- Joins a steered drive wheel's fork to the steering gear above it.
- Datum: the gear's output face, on the steering axis.
- Gear: output face 54 mm across, six M6 threads 12 mm deep on a 36 mm circle, and a centring spigot 18 mm across that stands 3 mm down. Its housing, 72 mm across, does not turn with the fork and starts 1 mm above the output face.
- Fork: two upright cheeks of 3 mm mild steel, 62 mm apart inside and 92 mm wide at the top. Their tops are level with the datum, and the wheel's hub clamps them from 88 mm below it.
- The tyre meets the floor 214 mm below the datum. It carries 340 N in normal running and up to 900 N when the robot rocks over a ramp's top, with up to 450 N sideways at the floor.
- Wet, gritty floors.
- 300 a year.

A flat plate between the cheeks is enough, because the gear's face almost reaches them: 27 mm from the axis, where the cheeks start at 31. The sideways load makes 450 N × 0.214 m = 96 Nm. The cheeks are held at the crown and at the hub, so they bend into an S: 225 N each × 44 mm, half their free height, puts 10 Nm into each edge of the crown. The other 76 Nm they carry across 62 mm as a pair of 1.23 kN forces, and the upright load adds 450 N to one of them. On the pushed side 1.7 kN acts only 4 mm from the gear's edge. The pulled side is worse: its 0.78 kN hangs on the nearest screws, 15 mm away, which with the edge's own 10 Nm makes 22 Nm on the 79 mm of plate that their holes leave.

At 3.42 mm thick that gives about 143 MPa, some 60% of the yield of S235. The thickness also has to exceed 3 mm, or the spigot would stand out below.

The blank is laser-cut to 62 x 92 mm, with an 18.2 mm hole for the spigot and six of 6.6 mm for the screws. It is welded between the cheeks, with any bead on top ground flush, because the gear's housing is only 1 mm above. The whole fork is zinc plated afterwards against the wet.

The part in build123d (millimetres):

```python
"""Fork crown."""

import math
from functools import cache
from build123d import *

def both(size, about=0):
    return (about - size, about + size)


def polar(circle, count, first=0, about=(0, 0)):
    turns = [math.radians(first + 360 * k / count) for k in range(count)]
    return [(about[0] + circle / 2 * math.cos(a), about[1] + circle / 2 * math.sin(a)) for a in turns]


FORK_T = 3.42
CLEAR = {3: 3.4, 4: 4.5, 5: 5.5, 6: 6.6, 8: 9, 10: 11}
OUTPUT_HOLES = {20: polar(36, 6, 30), 25: polar(46, 6, 30)}
WAVE_SPIGOT = 18
FORK_IN = 31
FORK_NECK = 46
ADD, CUT = Mode.ADD, Mode.SUBTRACT
AXES = {"x": Vector(1, 0, 0), "y": Vector(0, 1, 0), "z": Vector(0, 0, 1)}
PLANES = {"x": Plane.YZ, "y": Plane.XZ, "z": Plane.XY}


def plane(axis, level):
    return Plane(AXES[axis] * level, PLANES[axis].x_dir, PLANES[axis].z_dir)


def rectangle(us, vs, radius=0):
    return [(us[0], vs[0], radius), (us[1], vs[0], radius), (us[1], vs[1], radius), (us[0], vs[1], radius)]


def outline(corners):
    """A face through corners (u, v) or (u, v, radius)."""
    spots, turns = [Vector(*p[:2]) for p in corners], []
    for k, here in enumerate(spots):
        back, on = (spots[k - 1] - here).normalized(), (spots[(k + 1) % len(spots)] - here).normalized()
        radius, half = (*corners[k], 0)[2], math.radians(back.get_angle(on)) / 2
        if radius:
            crown = here + (back + on).normalized() * (radius / math.sin(half) - radius)
            turns.append([here + back * (radius / math.tan(half)), crown, here + on * (radius / math.tan(half))])
        else:
            turns.append([here])
    edges = []
    for before, turn in zip(turns[-1:] + turns, turns):
        if (turn[0] - before[-1]).length > 1e-5:
            edges.append(Edge.make_line(before[-1], turn[0]))
        if len(turn) == 3:
            edges.append(Edge.make_three_point_arc(*turn))
    return Face(Wire(edges))


def prism(axis, span, *outlines, mode=ADD):
    with BuildSketch(plane(axis, span[0])) as sketch:
        add([outline(corners) for corners in outlines])
    extrude(sketch.sketch, span[1] - span[0], dir=AXES[axis], mode=mode)


def block(xs, ys, zs, mode=ADD):
    prism("z", zs, rectangle(xs, ys), mode=mode)


def rod(d, axis, span, at=((0, 0),), mode=ADD):
    with BuildSketch(plane(axis, span[0])) as sketch:
        with Locations(*at):
            Circle(d / 2)
    extrude(sketch.sketch, span[1] - span[0], dir=AXES[axis], mode=mode)


def holes(d, axis, span, at=((0, 0),)):
    rod(d, axis, span, at, CUT)


STEEL = "mild steel S235"
ZINC = "zinc steel"
PIECES = {}


def listed(entry, title=None):
    def register(make):
        make = cache(make)
        make.title = title or make.__name__.removeprefix("make_").replace("_", " ").capitalize()
        make.entry = PIECES[make.title] = {key: value for key, value in entry.items() if value}
        if "bought" not in entry:
            make.entry["folder"] = make.__name__.removeprefix("make_")
        return make
    return register


def made(material, finish, threads=None):
    return listed({"material": material, "finish": finish, "threads": threads})


@made(STEEL, ZINC)
def make_fork_crown():
    sheet = (-FORK_T, 0)
    with BuildPart() as crown:
        block(both(FORK_IN), both(FORK_NECK), sheet)
        holes(CLEAR[6], "z", sheet, OUTPUT_HOLES[20])
        holes(WAVE_SPIGOT + 0.2, "z", sheet)
    return crown.part


result = make_fork_crown()
```
